- Outer arm of a SCARA robot, carrying the tool shaft's nuts and three motors.
- Datum: elbow axis and the frame's underside; y negative toward the tool.
- Elbow unit, from below: 100 mm body, seat at height 12, pilot 82, eight M4 screws on a 90 mm circle.
- Spline nut at y −300, from below: flange 72 x 7, flush with the underside, six M4 on 64; its rotor (43.5 mm) passes upward.
- Lift stand, on height 36: M5 at x ±53, y −296 and −157; 6 mm dowels at x ±53, y −286. Its nut must stand over the spline nut.
- Tool-rotation drive and harness brackets, same height: M4 at x ±28, y −120 and −92; x ±45, y −80 and −64.
- Stop block underneath at y −65: 20 wide, 24 long, two M5, 11 apart, with a sideways blow of about 10 J, 20 mm below the frame.
- A cover closes the top: six M4 at x ±55.4, y −332; x ±61.6, y −112; x ±36.1, y 36.1.
- Earth screw, on height 24.5: M4 at x 0, y −48.
- Belt-tension screw of the tool-rotation drive: pushes toward the tool on a face at y −81, height 24.
- Accessories underneath: M4 at x ±54, y −260 and −234; x ±52, y −126 and −100.
- Peak thrust 750 N at the tool shaft. 400 a year.

I make the frame an open tray, sand cast in A356, 48 mm high with walls of about 5 mm and a 4.5 mm floor. The open top lets the pattern draw and gives access to drives and belts.

Thrust at the nose bends it most just ahead of the elbow seat: 750 N × 244 mm = 183 N m. Walls and floor alone have about 196,000 mm⁴ there, so the top edge sees about 34 MPa, low for this alloy in T6.

The elbow and spline nut seats are bored in one clamping, which keeps their axes parallel and 300 mm apart. Posts for stand, drive and brackets all end at height 36 and are faced in one plane. The stand's dowel holes are reamed from that plane with the frame located on its two bored seats, so its nut lines up with the one below.

The stop block gets a slot 3 mm deep, whose flanks take the sideways push of the blow in place of its screws. The blow lands about 20 mm below the frame, so it also tips the block; the screws hold that, with a pull of about twice the blow between them. The sides run straight from the nose, 69 mm from the middle, then curve in to a 56 mm radius at the elbow.

The model, in CadQuery:

```python
"""Arm frame. The elbow axis is x = y = 0; heights count from 82 mm below the frame's underside."""

import math
import cadquery as cq

ARM_LENGTH = 300
QUILL_Y = -ARM_LENGTH
DRAFT = 1
STOCK = 2
CAST_FILLET = 3
PLAY = 0.03  # added to the recess for the spline nut's flange, whose fit is H7/g6
PITCH = {3: 0.5, 4: 0.7, 5: 0.8, 8: 1.25, 10: 1.5}  # ISO 261 coarse
DOWEL = 6
SHORT_DOWEL = 16
DOWEL_FIT = 0.02
LEAD_IN, UNIT_GAP = 0.5, 0.6  # chamfer of a pilot bore; room round a gear unit
THREAD = {3: 8, 4: 10, 5: 12, 8: 18, 10: 18}  # depth of blind threads in the castings
HUB_Z = 52
FRAME_BOTTOM, FRAME_TOP = 82, 130
NOSE_R, TAIL_R, FLANK_START = 69, 56, -200
FLANK_R = (FLANK_START ** 2 / (NOSE_R - TAIL_R) + NOSE_R + TAIL_R) / 2
FRAME_WALL, FRAME_FLOOR, POST_TOP, PAD_CORNER = 5, 4.5, 118, 5.5
ACCESSORY_PADS, ACCESSORY_SPAN = [(way * x, y) for way in (-1, 1) for x, y in ((54, -247), (52, -113))], 26
ACCESSORY_HOLES = [(x, y + way * ACCESSORY_SPAN / 2) for x, y in ACCESSORY_PADS for way in (-1, 1)]
BLOCK_SIZE, BLOCK_Y, BLOCK_SCREWS = (20, 24, 26), -65, (-5.5, 5.5)
BLOCK_HOLES = [(0, BLOCK_Y + y) for y in BLOCK_SCREWS]
BLOCK_CORNER = 3.5
BLOCK_KEY, BLOCK_BOSS, BLOCK_BOSS_TOP = 3, 30, 97.5  # the block is let so deep into a slot, whose flanks take the blow
BLOCK_SLOT = (BLOCK_SIZE[0] + 0.05, BLOCK_SIZE[1] + 9, BLOCK_CORNER, 0, BLOCK_Y + 4)  # width, length, corner, middle
SHORT_THREAD = 8
NUT_BOSS, NUT_BOSS_TOP, NUT_WAY = 80, 99, 52
EARTH_POST, EARTH_Z, EARTH_PAD = (0, -48), 106.5, (30, 18, PAD_CORNER, 5, -48)
COVER_SCREW_INSET = 5
BRACKET_Y = -72
BRACKET_FOOT_X = 45
BRACKET_FOOT_SPAN = 16
BRACKET_FOOT = (50, 30)
BRACKET_SCREWS = [(x, BRACKET_Y + y * BRACKET_FOOT_SPAN / 2) for x in (-BRACKET_FOOT_X, BRACKET_FOOT_X) for y in (-1, 1)]
BELT_PITCH = 5
J3_BELT = (78, 36, 24)  # teeth of the belt, the nut pulley and the motor pulley
J4_BELT = (112, 48, 20)
NUT_FLANGE, NUT_FLANGE_THICK, NUT_PCD = 72, 7, 64  # of the ball screw spline's nut
J2_HOUSING, J2_PCD, J2_CASE = 100, 90, 82  # the elbow's gear unit: outside, bolt circle, pilot in the casting
UNIT_SEAT = 42
SEAT_Z, SEAT_THICK = HUB_Z + UNIT_SEAT, 14  # where a gear unit bears on its casting
STAND_FOOT = 6
STAND_FOOT_X = 53
STAND_DOWEL_STEP = 10  # behind each front screw
J4_SLOT = (28, 14)


def pitch_radius(teeth):
    return teeth * BELT_PITCH / (2 * math.pi)


def centres(belt):
    """Distance between the two pulleys on which the belt is taut."""
    teeth, large, small = belt
    large, small, span = pitch_radius(large), pitch_radius(small), 100
    for _ in range(20):
        lean = math.asin((large - small) / span)
        span += (teeth * BELT_PITCH - 2 * span * math.cos(lean) - math.pi * (large + small) - 2 * lean * (large - small)) / 2
    return span


def polar(r, angle, x=0, y=0):
    return x + r * math.cos(math.radians(angle)), y + r * math.sin(math.radians(angle))


def ring(pcd, count, start=0, y=0):
    return [polar(pcd / 2, start + k * 360 / count, 0, y) for k in range(count)]


def slope(angle):
    return math.tan(math.radians(angle))


def half_width(y):
    """Of the outer arm, whose flanks curve in toward the elbow."""
    return NOSE_R - FLANK_R + math.sqrt(FLANK_R ** 2 - max(y - FLANK_START, 0) ** 2)


J3_Y, J4_Y = QUILL_Y + centres(J3_BELT), QUILL_Y + centres(J4_BELT)
STAND_REAR, J4_RIB = round(J3_Y + 39), round(J4_Y + 25)
STAND_FEET = [(x, y) for x in (-STAND_FOOT_X, STAND_FOOT_X) for y in (QUILL_Y + 4, STAND_REAR - 16)]
STAND_DOWELS = [(x, y + STAND_DOWEL_STEP) for x, y in STAND_FEET[::2]]  # they hold the screw nut's seat over the spline nut's
STAND_PADS = [(x, y + extra / 2, extra) for (x, y), extra in zip(STAND_FEET, (STAND_DOWEL_STEP, 0) * 2)]  # middle, and the length that a dowel adds
J4_SLOTS = [(x * J4_SLOT[0], J4_Y + y * J4_SLOT[1]) for x in (-1, 1) for y in (-1, 1)]
COVER_SCREWS = [(way * x, y) for way in (-1, 1) for x, y in (
    polar(NOSE_R - COVER_SCREW_INSET, -30, 0, QUILL_Y), (half_width(-112) - COVER_SCREW_INSET, -112), polar(TAIL_R - COVER_SCREW_INSET, 45))]


def arm_outline(inset=0):
    """Plan of the outer arm: round nose, straight sides, and flanks that curve in to the tail."""
    half = NOSE_R - inset
    sweep = math.degrees(math.atan2(-FLANK_START, FLANK_R - NOSE_R))
    x, y = polar(TAIL_R - inset, sweep)
    mid_x, mid_y = polar(FLANK_R - inset, sweep / 2, NOSE_R - FLANK_R, FLANK_START)
    wire = (
        cq.Workplane()
        .moveTo(half, QUILL_Y)
        .lineTo(half, FLANK_START)
        .threePointArc((mid_x, mid_y), (x, y))
        .threePointArc((0, TAIL_R - inset), (-x, y))
        .threePointArc((-mid_x, mid_y), (-half, FLANK_START))
        .lineTo(-half, QUILL_Y)
        .threePointArc((0, QUILL_Y - half), (half, QUILL_Y))
        .close()
        .val()
    )
    return cq.Sketch().face(wire)


def panel(width, length, corner, x=0, y=0):
    return cq.Sketch().push([(x, y)]).rect(width, length).reset().vertices().fillet(corner).reset()


def disc(d, x=0, y=0):
    return cq.Sketch().push([(x, y)]).circle(d / 2).reset()


def drafted(outline, start, end, angle=DRAFT):
    """The outline at height start, narrowing by the angle on its way up or down to end."""
    body = cq.Workplane().placeSketch(outline).extrude(abs(end - start), taper=angle)
    if body.val().Center().z * (end - start) < 0:
        body = body.mirror("XY")
    return body.translate((0, 0, start))


def prism(outline, start, height):
    return cq.Workplane("XY", origin=(0, 0, start)).placeSketch(outline).extrude(height)


def holes(places, d, start, end):
    """Round holes along z, from one height to another."""
    return cq.Workplane("XY", origin=(0, 0, start)).pushPoints(places).circle(d / 2).extrude(end - start)


def turned(profile):
    return cq.Workplane("XZ").polyline(profile).close().revolve(360, (0, 0, 0), (0, 1, 0))


def placed(body, places):
    shape = body.val()
    return cq.Workplane().pushPoints(places).eachpoint(lambda at: shape.moved(at))


def tap_depths(d, depth):
    """Depth of the drill's full diameter under a blind thread, and the height of its point."""
    return depth + 2 * PITCH[d], (d - PITCH[d]) / 2 / slope(59)


def tapped(places, d, start, end):
    """Blind threads along z, each with its drilled run-out."""
    way, core = math.copysign(1, end - start), (d - PITCH[d]) / 2
    deep, point = tap_depths(d, abs(end - start))
    hole = turned([(0, start), (d / 2, start), (d / 2, end), (core, end), (core, start + way * deep), (0, start + way * (deep + point))])
    return placed(hole, places)


def reamed(places, d, start, end):
    """Blind dowel holes down from a face, each with its drilled run-out."""
    core = round(d - 0.2, 1) / 2
    hole = turned([(0, start), (d / 2, start), (d / 2, end), (core, end), (core, end - 1), (0, end - 1 - core / slope(59))])
    return placed(hole, places)


def within_frame(outline):
    return arm_outline(FRAME_WALL / 2).face(outline, mode="i")


def wall_post(x, y, inward, length):
    """Reaches from the frame's wall to so far inward of a hole."""
    return within_frame(panel(NOSE_R, length, 5, x + math.copysign(NOSE_R / 2 - inward, x), y))


def frame_body():
    low, top, floor = FRAME_BOTTOM - STOCK, FRAME_TOP + STOCK, FRAME_BOTTOM + FRAME_FLOOR
    seat = (  # of the elbow's gear unit
        cq.Sketch()
        .circle(J2_HOUSING / 2 + 6)
        .push([(0, TAIL_R - 26)])
        .rect(2 * NOSE_R, 2 * TAIL_R)
        .reset()
        .clean()
    )
    cavity = drafted(arm_outline(FRAME_WALL), top, floor).faces("<Z").edges().fillet(CAST_FILLET)
    frame = drafted(arm_outline(), low, top).cut(cavity)
    for outlines, end in (  # seats, ribs and posts
            ([within_frame(seat)], SEAT_Z + SEAT_THICK),
            ([disc(NUT_BOSS, y=QUILL_Y), within_frame(panel(2 * NOSE_R, 5, 1, y=STAND_FEET[1][1]))], NUT_BOSS_TOP),
            ([panel(5, 110, 1, y=QUILL_Y + 88), panel(BLOCK_BOSS, BLOCK_SIZE[1] + 10, 4, y=BLOCK_Y)], BLOCK_BOSS_TOP),
            ([within_frame(panel(2 * NOSE_R, 6, 1, y=J4_RIB - 2.65))], POST_TOP - 7),
            ([wall_post(x, y, 7, 14 + extra) for x, y, extra in STAND_PADS], POST_TOP + STOCK),
            ([panel(11, 12 + 4 * (y > J4_Y), 5, x, y + 2 * (y > J4_Y)) for x, y in J4_SLOTS], POST_TOP + STOCK),
            ([wall_post(way * BRACKET_FOOT_X, BRACKET_Y, 5.5, BRACKET_FOOT[1] - 2) for way in (-1, 1)], POST_TOP + STOCK),
            ([wall_post(x, y, 5, ACCESSORY_SPAN + 11) for x, y in ACCESSORY_PADS], floor + 8)):
        for outline in outlines:
            frame = frame.union(drafted(outline, floor - 1, end))
    for at in COVER_SCREWS:
        frame = frame.union(drafted(disc(13, *at), floor - 1, top).intersect(drafted(arm_outline(2), low, top)))
    return (
        frame
        .cut(drafted(disc(J2_CASE - 2 * STOCK), SEAT_Z + SEAT_THICK, low))
        .cut(drafted(disc(NUT_WAY - 2 * STOCK, y=QUILL_Y), NUT_BOSS_TOP, low))
    )


def post_pads():
    """Middle, width and length of the fields in which the frame's posts are faced."""
    def at_wall(x, y, length):
        return math.copysign(half_width(y + length / 2) - FRAME_WALL - 0.5 - 12, x), y, 24, length

    return ([at_wall(x, y, 24 + extra) for x, y, extra in STAND_PADS] + [(0, J4_Y, 2 * J4_SLOT[0] + 18, 2 * J4_SLOT[1] + 22)]
            + [at_wall(way, BRACKET_Y, BRACKET_FOOT[1] + 8) for way in (-1, 1)])


# underside and top are faced off
frame = frame_body().intersect(
    cq.Workplane("XY", origin=(0, QUILL_Y / 2, FRAME_BOTTOM))
    .box(4 * NOSE_R, 3 * ARM_LENGTH, FRAME_TOP - FRAME_BOTTOM, centered=(True, True, False))
)
for x, y, width, length in post_pads():  # the posts are faced in one plane
    frame = frame.cut(prism(panel(width, length, PAD_CORNER, x, y), POST_TOP, FRAME_TOP - POST_TOP))

# pocket, pilot bore and eight threads that take the gear unit from below;
# of the twelve screws round it, every third closes it and the others mount it
pilot = turned([(0, SEAT_Z), (J2_CASE / 2 + LEAD_IN, SEAT_Z), (J2_CASE / 2, SEAT_Z + LEAD_IN), (J2_CASE / 2, SEAT_Z + SEAT_THICK), (0, SEAT_Z + SEAT_THICK)])
unit_screws = [at for k, at in enumerate(ring(J2_PCD, 12)) if k % 3]
frame = (
    frame
    .cut(holes([(0, 0)], J2_HOUSING + UNIT_GAP, FRAME_BOTTOM, SEAT_Z))
    .cut(pilot)
    .cut(holes(unit_screws, 4, SEAT_Z, SEAT_Z + SEAT_THICK))
)

frame = (
    frame
    .cut(holes([(0, QUILL_Y)], NUT_FLANGE + PLAY, FRAME_BOTTOM, FRAME_BOTTOM + NUT_FLANGE_THICK))
    .cut(holes([(0, QUILL_Y)], NUT_WAY, FRAME_BOTTOM, NUT_BOSS_TOP))
    .cut(holes(ring(NUT_PCD, 6, y=QUILL_Y), 4, FRAME_BOTTOM, NUT_BOSS_TOP))
    .cut(tapped(STAND_FEET, 5, POST_TOP, POST_TOP - THREAD[5]))
    .cut(reamed(STAND_DOWELS, DOWEL - DOWEL_FIT, POST_TOP, POST_TOP + STAND_FOOT - SHORT_DOWEL))
    .cut(tapped(J4_SLOTS + BRACKET_SCREWS, 4, POST_TOP, POST_TOP - THREAD[4]))
    .cut(tapped(COVER_SCREWS, 4, FRAME_TOP, FRAME_TOP - THREAD[4]))
    .cut(prism(panel(*EARTH_PAD), EARTH_Z, STOCK))
    .cut(tapped([EARTH_POST], 4, EARTH_Z, EARTH_Z - SHORT_THREAD))
    .cut(tapped(ACCESSORY_HOLES, 4, FRAME_BOTTOM, FRAME_BOTTOM + SHORT_THREAD))
    .cut(prism(panel(*BLOCK_SLOT), FRAME_BOTTOM, BLOCK_KEY))
    .cut(holes(BLOCK_HOLES, 5, FRAME_BOTTOM, BLOCK_BOSS_TOP))
)

result = frame
```
